In the head of a hospital robot, a card reader and a code reader each look out through a window in a plastic cover, with 1 mm of gap all round, and each needs a support from the roof plate below. Taking the point on the plate directly under the reader's back face as datum, the reader has two M3 threads in that face, 77 mm up and 11 to each side, and the plate has two M4 threads 42 behind and 11 to each side. A reader weighs up to 70 g and may be pushed back with 20 N by a card or finger; the two positions add up to 600 a year.

Both sets of threads lie in plain faces at right angles, so a single L fits. I cut it by laser from 2 mm aluminium 5052 and fold it once.

The upright's front face is the datum plane that the reader's back bears on. It is 87 high, 10 above the reader's threads. The foot runs 52 back, 10 past its own screws, so a driver reaches them from above behind the upright.

It is 40 wide. A 20 N push at 77 mm makes 1.5 N m. Across the foot's screw holes, where 31 x 2 remains, that is 75 MPa. Foot and upright flex under it, so the reader's face tips up and comes to rest on the window's edge.

Holes of 3.4 and 4.5 leave 0.2 mm or more of play at each joint, which lets the reader be centred in its window.

The part in CadQuery (millimetres):

```python
"""Sensor bracket."""

import cadquery as cq

BAND_Z = 1041
TAB_T = 2
FRAME_TOP = 959
ROOF_T = 5
ROOF_TOP = FRAME_TOP + ROOF_T
SENSOR_SCREWS = 22
SENSOR_FOOT_SCREWS = [(x, -42) for x in (-11, 11)]
SIDES = (1, -1)  # right, left
CLEAR = {3: 3.4, 4: 4.5, 5: 5.5, 6: 6.6, 8: 9}


t, rise = TAB_T, BAND_Z - ROOF_TOP
bracket = (
    cq.Workplane("YZ")
    .moveTo(-52, 0)
    .lineTo(-2 * t, 0)
    .tangentArcPoint((0, 2 * t), relative=False)
    .lineTo(0, rise + 10)
    .lineTo(-t, rise + 10)
    .lineTo(-t, 2 * t)
    .tangentArcPoint((-2 * t, t), relative=False)
    .lineTo(-52, t)
    .close()
    .extrude(20, both=True)
)
foot_holes = cq.Workplane("XY").pushPoints(SENSOR_FOOT_SCREWS).circle(CLEAR[4] / 2).extrude(t)
sensor_holes = (
    cq.Workplane("XZ")
    .pushPoints([(s * SENSOR_SCREWS / 2, rise) for s in SIDES])
    .circle(CLEAR[3] / 2)
    .extrude(t)
)

result = bracket.cut(foot_holes).cut(sensor_holes)
```
